Four of these carry each of the five shelves in a storage cabinet, so 8,000 are needed a year. Each hangs on an upright of 1.5 mm sheet with a row of vertical slots, 2.5 wide and 16 long, at a pitch of 35; there is 41.5 mm of free depth behind the sheet. The shelf ends in a flat foot 15 wide, whose outer edge is 4 from the upright's face and can slide 4 either way. The worst clip takes 280 N downward. Users move the clips by hand, without tools, and a loaded clip must not work loose. The air is dry, and static charge passes from shelf to upright through the clip.

Loose and tool-free means a hook that the load itself keeps in place. A flat profile of 2 mm S235 needs no folding, passes a 2.5 mm slot, and is laser cut, tumbled to round its edges and zinc plated, which also conducts.

The hook is 14 high, so it enters the 16 mm slot and then drops 6 behind the sheet. Its notch is 2.0 wide for the 1.5 mm sheet.

The top edge reaches 28 mm out from the upright. The foot's inner edge can come to 23, so the foot always has full support.

The load tries to tip the clip. A heel 45 below the slot's foot bears on solid sheet, because the next slot ends at 35. The hook then pulls with 280 x 23 / 39 = 165 N, which stresses the 8 x 2 mm neck to about 100 MPa, under half the yield of 235.

CAD program (FreeCAD, mm):

```python
"""Shelf clip. The upright's sheet lies in its hook, from x = 0; the shelf lies on its top edge; its heel bears below the next slot."""

import FreeCAD as App
import Part
from FreeCAD import Vector

MEDIUM = 1.5
HEAVY = 2
CLIP_NECK, CLIP_HOOK, CLIP_REACH, CLIP_HEEL = 8, 6, 28, 45

front, behind = (MEDIUM - HEAVY) / 2, (MEDIUM + HEAVY) / 2
outline = [
    (behind, 0), (behind, -CLIP_HOOK), (7, -CLIP_HOOK), (7, CLIP_NECK), (-CLIP_REACH, CLIP_NECK), (-CLIP_REACH, 2),
    (-7.5, -CLIP_HEEL), (front, -CLIP_HEEL), (front, 0),
]

wire = Part.makePolygon([Vector(x, y, 0) for x, y in outline + outline[:1]])
clip = Part.Face(wire).extrude(Vector(0, 0, HEAVY))

corners = [
    e for e in clip.Edges
    if abs(e.tangentAt(e.FirstParameter).z) > 0.99 and abs(e.CenterOfMass.y) > 0.01
]
result = clip.makeFillet(HEAVY / 2, corners)
Part.show(result)
```
